Two levers in a switch box each need a spring: one snaps the door's latch down, the other drops a safety interlock. One design must serve both, so 12,000 are needed a year for 6,000 units.

Take each lever's pivot as datum. The lever has a round heel, 6 mm across, centred 8 mm behind and 15 above the pivot; push it forward. Lifting the latch moves its heel 1 mm further back. The interlock's heel travels 3.6 mm forward and 1.4 up as it drops, and must still be pressed at the end. The latch's hub reaches 10 mm from its pivot, the interlock's 9.

The spring is carried by a steel web 15 mm behind the pivot, running up and down. Sideways, measured from the box's wall, the web is flat from 3 to 24 mm. The latch lies at 2.1 to 5.1 mm and the interlock at 8.25 to 11.25. Indoor air.

A strip lying on the web and leaning out to the heel fits the 15 mm behind the pivot. I blank it from hard 301 stainless, 0.8 mm thick, and bend it on a multi-slide.

The strip is 12 mm wide and sits 3 to 15 mm from the wall. There it covers the interlock fully and catches 2.1 mm of the latch, so one part serves both.

Two 3.1 mm holes take rivets. The bend is 41 mm below the heel, and the strip, which bows forward about 1 mm when pressed, passes about 1.1 mm behind the latch's hub. As the interlock drops, the strip follows its heel and comes to about 0.4 mm from its hub. It runs 4 mm past the heel's centre, which covers the 1.4 mm rise.

It is formed 9° further out than it sits, or 6.5 mm at the heel, so it still presses after 3.6 mm of travel. With the latch lifted the bend sees about 1.5 x 190,000 x 0.8 x 7.5 / 41² = 1,020 MPa. Only hard strip takes that; its set is to be tested.

CAD program (CadQuery, mm):

```python
"""Leaf spring. Riveted to the frame's web, it presses on a lever's heel; free, it stands 9 degrees further out.

x runs forward and y up from the lever's pivot; z = 0 is the strip's middle, 9 from the box's wall.
FRAME_WEB and LATCH_PIVOT are measured from the switch's shaft; only their difference counts here.
"""

import math

import cadquery as cq

SPRING_T = 0.8
FRAME_WEB = -42
LATCH_PIVOT = cq.Vector(-27, -169)
HEEL, HEEL_D = cq.Vector(-8, 15), 6  # where a leaf spring bears, from a lever's pivot
LEAF_W = 12
LEAF_BEND = -26
LEAF_RIVETS = (-42, -33)


def bent(points, t, r):
    """Section of a strip whose middle runs through the points, bent to the inner radius r."""
    (x0, y0), (x1, y1), (x2, y2) = points  # the first leg runs along y
    angle = math.atan2(x2 - x1, y2 - y1)
    cx = x1 + r + t / 2
    cy = y1 - (r + t / 2) * math.tan(angle / 2)
    dx, dy = t / 2 * math.cos(angle), t / 2 * math.sin(angle)

    def on_bend(radius, turn):
        return (cx - radius * math.cos(turn), cy + radius * math.sin(turn))

    return (
        cq.Workplane("XY", origin=(0, 0, -LEAF_W / 2))
        .moveTo(x0 - t / 2, y0)
        .lineTo(*on_bend(r + t, 0))
        .threePointArc(on_bend(r + t, angle / 2), on_bend(r + t, angle))
        .lineTo(x2 - dx, y2 + dy)
        .lineTo(x2 + dx, y2 - dy)
        .lineTo(*on_bend(r, angle))
        .threePointArc(on_bend(r, angle / 2), on_bend(r, 0))
        .lineTo(x0 + t / 2, y0)
        .close()
    )


root = FRAME_WEB - LATCH_PIVOT.x + SPRING_T / 2
slope = (HEEL.x - (HEEL_D + SPRING_T) / 2 - root) / (HEEL.y - LEAF_BEND)
points = [(root, LEAF_RIVETS[0] - 5), (root, LEAF_BEND), (root + slope * (HEEL.y + 4 - LEAF_BEND), HEEL.y + 4)]
leaf = bent(points, SPRING_T, 4 * SPRING_T).extrude(LEAF_W)

rivet_holes = (
    cq.Workplane("YZ")
    .pushPoints([(v, 0) for v in LEAF_RIVETS])
    .circle(3.1 / 2)
    .extrude(2 * root)
)

result = leaf.cut(rivet_holes)
```
